- One of two sprung main legs of a 300 kg uncrewed aircraft; it must bend on landing and come back.
- Datum: the aircraft's centre line, on the underside of a cross beam. The leg lies under this beam, which ends 176 mm out.
- Fixing points in the beam: four M8 bolts, at 100 and 160 mm out and 22 mm to each side of the leg's middle; a 6 mm locating pin at 130 mm.
- The foot touches the floor 591 mm out and 654 mm below the beam, measured square to it. The leg's plane leans 18° from the vertical, fore and aft.
- About 200 mm out, the leg passes a skin opening 96 mm long and 52 mm high, centred 7 mm below the beam's underside and turned 8° to it, its aft end higher.
- Worst landing: 4.5 kN straight up at the foot, which slides freely.
- Low mass matters. Salt air; 48 a year.

The landing load bends the leg most at its outer bolts. The foot stands 431 mm further out, and slides about 60 mm more as the leg opens under the load: 4.5 kN x cos 18° x 491 mm = 2,100 N m. An 80 x 24 mm root keeps 64 x 24 mm between the holes there, which gives 340 MPa. Edgewise bending brings it to about 375 MPa, against some 390 for thick 7075 plate. The leg comes back, but with only 4% in hand.

Bending a 24 mm bar to the 120 mm knee radius would stretch its skin by 10%. I mill the curves from stretched plate instead, with the grain along the root, where the stress is highest. Most of the block becomes chips, but no forming strain is left in a part that works as a spring.

Milling also lets the leaf follow the falling moment. It thins to 20 mm below the knee and to 16 mm at the foot, while its width tapers from 80 to 48 mm. The toe turns up 18° so that it slides. The edges are broken 0.5 mm, and paint keeps the salt off. The M8 threads are cut in the leg itself.

The part in build123d (millimetres):

```python
"""Leg. X runs out from the centre line; Z = 0 is the middle of the root's thickness, 12 mm below the beam's underside."""

import math
from functools import cache
from build123d import *

SIDES = (1, -1)  # top, underside
PARKED, NOSE = 10, (0, 205, 950)  # the nose stands high on the legs
DATUM = Pos(NOSE) * Rot(-PARKED, 0, 0)
LEG_AT = (0, 1061, -150)
LEG = DATUM * Pos(LEG_AT) * Rot(-8, 0, 0)
LEG_T, SHIN_T, FOOT_T, LEG_BREAK = 24, 20, 16, 0.5  # the leaf thins from its root to the end of the knee, and on to the foot; its edges are broken
LEG_W, FOOT_W, LEG_ROOT, LEG_KNEE, LEG_SPLAY, KNEE_R, FOOT_R, TOE_UP, TOE = 80, 48, 80, 192, 70, 120, 120, 18, 18  # the radii are the middle line's
LEG_BOLT_X = (100, 160)
LEG_BOLTS = [(x, s * 22) for x in LEG_BOLT_X for s in (-1, 1)]  # class 10.9, 30 N m, with thread lock
LEG_PIN, LEG_PIN_AT = (6, 24), 130  # a spring pin locates each leg before it is bolted
X = Vector(1, 0, 0)
Z = Vector(0, 0, 1)
CUT, COMMON = Mode.SUBTRACT, Mode.INTERSECT


def sin(degrees):
    return math.sin(math.radians(degrees))


def cos(degrees):
    return math.cos(math.radians(degrees))


def spot(place, *point):
    return (place * Pos(*point)).position


def way(place, direction):
    return (spot(place, direction) - place.position).normalized()


def rod(at, direction, d, length):
    return Solid.make_cylinder(d / 2, length, Plane(Vector(at), z_dir=Vector(direction)))


def leg_straight():
    """The length between knee and foot at which the foot's aft edge stands on the floor."""
    depth = spot(LEG, 0, FOOT_W / 2 - LEG_BREAK, 0).Z / way(LEG, Z).Z
    bends = (KNEE_R + FOOT_R) * (1 - cos(LEG_SPLAY)) + FOOT_T / 2
    return (depth - bends) / sin(LEG_SPLAY)


def leg_runs():
    """The ends of root, shin and toe on the middle line, in side view."""
    down, up = (Vector(cos(angle), sin(angle)) for angle in (-LEG_SPLAY, TOE_UP))
    bend, hip = Vector(sin(LEG_SPLAY), cos(LEG_SPLAY) - 1), X * LEG_KNEE
    knee = hip + bend * KNEE_R
    ankle = knee + down * leg_straight()
    ball = ankle + (bend + Vector(sin(TOE_UP), 1 - cos(TOE_UP))) * FOOT_R
    return (X * LEG_ROOT, hip), (knee, ankle), (ball, ball + up * TOE)


def leg_outline():
    """The corners of the side view, each with its radius: out along the underside, and back along the top."""
    outline = []
    for s in reversed(SIDES):
        flats = [[end + Z.cross(b - a).normalized() * s * thick / 2 for end, thick in zip((a, b), thicks)]
                 for (a, b), thicks in zip(leg_runs(), ((LEG_T, LEG_T), (SHIN_T, FOOT_T), (FOOT_T, FOOT_T)))]
        root, shin, toe = (Axis(a, b - a) for a, b in flats)
        knee, heel = (root.intersect(shin), KNEE_R + s * (LEG_T + SHIN_T) / 4), (shin.intersect(toe), FOOT_R - s * FOOT_T / 2)
        outline += [(flats[0][0], 0), knee, heel, (flats[-1][1], 0)][::-s]
    return outline


@cache
def make_leg():
    (_, (knee, ankle), _), shin = leg_runs(), leg_straight()
    down = (ankle - knee).normalized()
    edge = [(-shin, LEG_W / 2), (0, LEG_W / 2), (shin, FOOT_W / 2), (2 * shin, FOOT_W / 2)]
    with BuildPart() as leg:
        with BuildSketch(Plane.XZ) as side:
            Polygon(*(corner for corner, _ in leg_outline()), align=None)
            for corner, radius in leg_outline():
                if radius:
                    fillet(side.vertices().sort_by_distance(corner)[0], radius)
        extrude(amount=LEG_W, both=True)
        with BuildSketch(Plane((knee.X, 0, knee.Y), (down.X, 0, down.Y), (-down.Y, 0, down.X))):
            Polygon(*((x, -y) for x, y in edge), *edge[::-1], align=None)
        extrude(amount=shin, both=True, mode=COMMON)
        flanks = leg.faces().filter_by(lambda face: abs(face.normal_at().Y) > 0.9)
        ends = leg.faces().sort_by(SortBy.AREA)[:2].edges().filter_by(Axis.Y)
        chamfer([*ends, *(e for e in flanks.edges() if sum(e in face.edges() for face in flanks) == 1)], LEG_BREAK)
        add([rod((x, y, -LEG_T), Z, 8, 2 * LEG_T) for x, y in LEG_BOLTS], mode=CUT)  # M8
        add(rod((LEG_PIN_AT, 0, -LEG_T), Z, LEG_PIN[0], 2 * LEG_T), mode=CUT)
    return leg.part


result = make_leg()
```
